Job: the last gear before the wheel of a delivery robot, one in each of its two drives. It passes 14 N m steadily and 28 N m for seconds, both ways, at about 130 rpm, in grease.

Measured from the wheel shaft's axis:

- Driving pinion: 20 teeth, module 1.5, 20° pressure angle, hardened, 18 mm wide, at 75 mm centres. It overlaps the gear's seat by 1 mm at each side.
- Shaft: 18 mm seat with a parallel key 6 x 6 x 14, sunk 3.5 mm into the shaft. A shoulder and a circlip, 16 mm apart, hold the gear endwise.
- Gear case: 63.5 mm radius around the axis.

The drive hangs on springs, so spare mass isn't welcome. 120 a year.

Centres of 75 mm and a 20-tooth pinion at module 1.5 call for 80 teeth. The tip diameter is 123 mm, which leaves 2 mm to the case. The seat sets the width at 16 mm.

At 28 N m the tooth force is 28/0.06 = 467 N. Bending is only about 467/(16 x 1.5 x 0.43) = 45 MPa. Contact pressure reaches some 520 MPa, near the limit of soft steel, so I hob it from 16MnCr5 and case-harden it.

The bore is 18 mm with a lead-in at both ends and a 6 mm keyway. The key's 8 mm of straight side sees 3,110/(2.5 x 8) = 156 MPa at peak.

Six 25 mm holes on a 35 mm radius take out mass. They leave 10 mm between them and over 10 mm under the teeth. The keyway lies between two holes, where the hub is strongest.

CAD program (CadQuery, mm):

```python
"""Output gear."""

import math
import cadquery as cq

OUTPUT_TEETH = 80
OUTPUT_MODULE = 1.5
BACKLASH = 0.1
OUTPUT_W = 16
WEB_HOLE, WEB_R = 25, 35  # six lightening holes in each gear
OUTPUT_KEY = (6, 18, 3.5)  # width, shaft diameter, depth in the shaft


def teeth(module, count):
    """Involute spur teeth of 20 degrees, the first on +x."""
    pitch, pressure = module * count / 2, math.radians(20)
    base, root, tip = pitch * math.cos(pressure), pitch - 1.25 * module, pitch + module
    middle = (root + tip) / 2

    def point(r, tooth, hand):
        roll = math.acos(base / r)
        half = (math.pi * module / 2 - BACKLASH) / (2 * pitch) + math.tan(pressure) - pressure - math.tan(roll) + roll
        angle = 2 * math.pi * tooth / count + hand * half
        return r * math.cos(angle), r * math.sin(angle)

    outline = cq.Workplane("XY").moveTo(*point(root, 0, -1))
    for k in range(count):
        if k > 0:
            outline = outline.lineTo(*point(root, k, -1))
        outline = (
            outline.threePointArc(point(middle, k, -1), point(tip, k, -1))
            .lineTo(*point(tip, k, 1))
            .threePointArc(point(middle, k, 1), point(root, k, 1))
        )
    return outline.close()


def hub_keyway(key):
    """Width, and reach from the axis."""
    width, shaft, depth = key
    return width, shaft / 2 - depth + width + 0.2


width = OUTPUT_W
slot, reach = hub_keyway(OUTPUT_KEY)

# toothed blank, with a bore that has a lead-in at both ends
gear = (
    teeth(OUTPUT_MODULE, OUTPUT_TEETH)
    .extrude(width)
    .faces(">Z")
    .workplane(origin=(0, 0, 0))
    .hole(OUTPUT_KEY[1])
    .edges("%CIRCLE")
    .filter(lambda e: e.IsClosed())
    .chamfer(0.4)
)

# keyway
gear = gear.cut(cq.Workplane("XY").box(reach, slot, width, centered=(False, True, False)))

# lightening holes
gear = (
    gear.faces(">Z")
    .workplane(origin=(0, 0, 0))
    .polarArray(WEB_R, 30, 360, 6)
    .hole(WEB_HOLE)
)

result = gear
```
